Inside a robot's elbow, the wrist's cables pass along the roll axis and twist with the forearm. Something must hold their clip still on that axis. Take as datum the point on the axis level with the rear faces of two lugs. The lugs have M4 threads 23 mm above the axis and 23 to each side. The clip's tab lies 10 mm above the axis, and its M5 screw is 70 mm ahead and 16 to the left. A tube begins 83 mm ahead, a cover closes the room 7 mm behind, and everything goes in through an 80 mm round opening on the axis. Four leads arrive from the right about 40 mm ahead, level with the tab. The load is only the cables' weight and twist. Yearly need: 400.

The lugs face backward and the clip's tab lies level, so one 90° bend in 2 mm S235 joins the two. It is cut by laser, bent with a 2 mm inside radius, tumbled so that no edge can cut a cable, and zinc plated.

The upright leaf lies on the lugs' rear faces. With a 4 mm screw head it takes 6 of the 7 mm before the cover. It is 56 wide and reaches 28 mm above the axis with 5 mm corners, so it passes the 80 mm opening.

The level leaf's underside lies 10 mm above the axis and the clip hangs beneath it, which puts the cables on the axis itself. The leaf ends 77 mm ahead, 6 short of the tube. From about 14 mm ahead its right side slopes away, leaving a tongue 32 mm wide on the left, so the four leads can come in from the right beside it. The tongue reaches 4 mm past the axis, so they dip under its tumbled edge on their way into the clip.

The model, in build123d:

```python
"""Loom bracket. x runs to the right, y forward and z up; the brief's datum lies at (0, -8, 140)."""

import math
from typing import NamedTuple
from build123d import *

J4_OFFSET = 140
PITCH = {2.5: 0.45, 3: 0.5, 4: 0.7, 5: 0.8, 6: 1, 8: 1.25, 10: 1.5, 12: 1.75, 16: 2}
TAP_DRILL = {3: 2.5, 4: 3.3, 5: 4.2, 6: 5, 8: 6.8, 10: 8.5, 12: 10.2, 16: 14}
CLEAR = {3: 3.4, 4: 4.5, 5: 5.5, 6: 6.6, 8: 9, 10: 11, 12: 13.5, 16: 18}


def facing(way, at, centre=(0, 0)):
    """A face that looks along way ("+X" to "-Z") and lies at that coordinate. centre: its origin in the other two coordinates, in their order."""
    k = "XYZ".index(way[1])
    origin, normal = list(centre), [0, 0, 0]
    origin.insert(k, at)
    normal[k] = 1 if way[0] == "+" else -1
    along = {"+X": (0, 1, 0), "-X": (0, -1, 0), "+Y": (-1, 0, 0)}.get(way, (1, 0, 0))
    return Plane(origin, along, normal)


def rect(u0, u1, v0, v1, r=0):
    return [(u0, v0, r), (u1, v0, r), (u1, v1, r), (u0, v1, r)]


def bends(corners):
    """For each corner (u, v, radius) of a polygon: where its round begins, its middle and where it ends, or the sharp corner alone."""
    for k, corner in enumerate(corners):
        here, r = Vector(*corner[:2]), corner[2] if len(corner) > 2 else 0
        a, b = ((Vector(*corners[i % len(corners)][:2]) - here).normalized() for i in (k - 1, k + 1))
        half = math.acos(max(-1, min(1, a.dot(b)))) / 2
        yield (here + a * (r / math.tan(half)), here + (a + b).normalized() * (r / math.sin(half) - r), here + b * (r / math.tan(half))) if r else (here,)


def outline(corners):
    """The closed outline of a polygon with rounded corners."""
    turns, edges = list(bends(corners)), []
    for turn, following in zip(turns, turns[1:] + turns[:1]):
        if len(turn) == 3:
            edges.append(Edge.make_three_point_arc(*turn))
        if (following[0] - turn[-1]).length > 1e-5:
            edges.append(Edge.make_line(turn[-1], following[0]))
    return Wire(edges)


def sketch(corners, plane=Plane.XY):
    face = Face(outline(corners))
    return plane * (face if face.normal_at().Z > 0 else Face(outline(corners[::-1])))


def rod(d, z0, z1, plane=Plane.XY, at=(0, 0)):
    return Solid.make_cylinder(d / 2, abs(z1 - z0), Plane(plane.from_local_coords((*at, min(z0, z1))), plane.x_dir, plane.z_dir))


class Holes(NamedTuple):
    """Holes of one size in a face. Tapped holes have the thread's size and depth; fine is its pitch, if it isn't coarse."""
    face: Plane
    at: list
    d: float
    depth: float
    through: bool = False
    fine: float = 0

    @property
    def pitch(self):
        return self.fine or PITCH[self.d]

    @property
    def core(self):
        return self.d - self.fine if self.fine else TAP_DRILL[self.d]

    def places(self, above=0):
        return [self.face.location * Pos(u, v, above) for u, v in self.at]


def drill(*patterns):
    add([rod(p.d, -p.depth, 0.01, p.face, at) for p in patterns for at in p.at], mode=Mode.SUBTRACT)


def pad(corners, plane, height, mode=Mode.ADD):
    """Extrudes a polygon in the part that is being built."""
    extrude(sketch(corners, plane), height, plane.z_dir, mode=mode)


ELBOW_LOOM_TAPS = Holes(facing("-Y", -8, (0, J4_OFFSET)), [(-23, 23), (23, 23)], 4, 8)  # the M4 threads in the two lugs
COVER_SHEET = 2
SHEET_BEND = 2
WRIST_LOOM_D = 16
CLIP_TAB = 2


def clip_centre(bore_d):
    return bore_d / 2 + 8, 0, bore_d / 2 + CLIP_TAB


LOOM_CLIP_AT, LOOM_HALF, LOOM_TOP = (-clip_centre(WRIST_LOOM_D)[0], 62), 28, J4_OFFSET + 28
LOOM_SHELF, LOOM_ROOT = J4_OFFSET + clip_centre(WRIST_LOOM_D)[2], ELBOW_LOOM_TAPS.face.origin.Y + SHEET_BEND
LOOM_KNEE = LOOM_SHELF + COVER_SHEET + SHEET_BEND
LOOM_LEAF = [(LOOM_HALF, LOOM_ROOT), (LOOM_HALF, 6, 4), (4, 30, 10), (4, 69, 4), (-LOOM_HALF, 69, 4), (-LOOM_HALF, LOOM_ROOT)]

with BuildPart() as bracket:
    pad(LOOM_LEAF, facing("+Z", LOOM_SHELF), COVER_SHEET)
    revolve(sketch(rect(-LOOM_HALF, LOOM_HALF, LOOM_SHELF, LOOM_SHELF + COVER_SHEET), facing("-Y", LOOM_ROOT)), Axis((0, LOOM_ROOT, LOOM_KNEE), (-1, 0, 0)), 90)
    pad([(-LOOM_HALF, LOOM_KNEE), (LOOM_HALF, LOOM_KNEE), (LOOM_HALF, LOOM_TOP, 5), (-LOOM_HALF, LOOM_TOP, 5)], facing("-Y", LOOM_ROOT - SHEET_BEND), COVER_SHEET)
    drill(Holes(ELBOW_LOOM_TAPS.face.offset(COVER_SHEET), ELBOW_LOOM_TAPS.at, CLEAR[4], COVER_SHEET), Holes(facing("+Z", LOOM_SHELF + COVER_SHEET), [LOOM_CLIP_AT], CLEAR[5], COVER_SHEET))

result = bracket.part
```
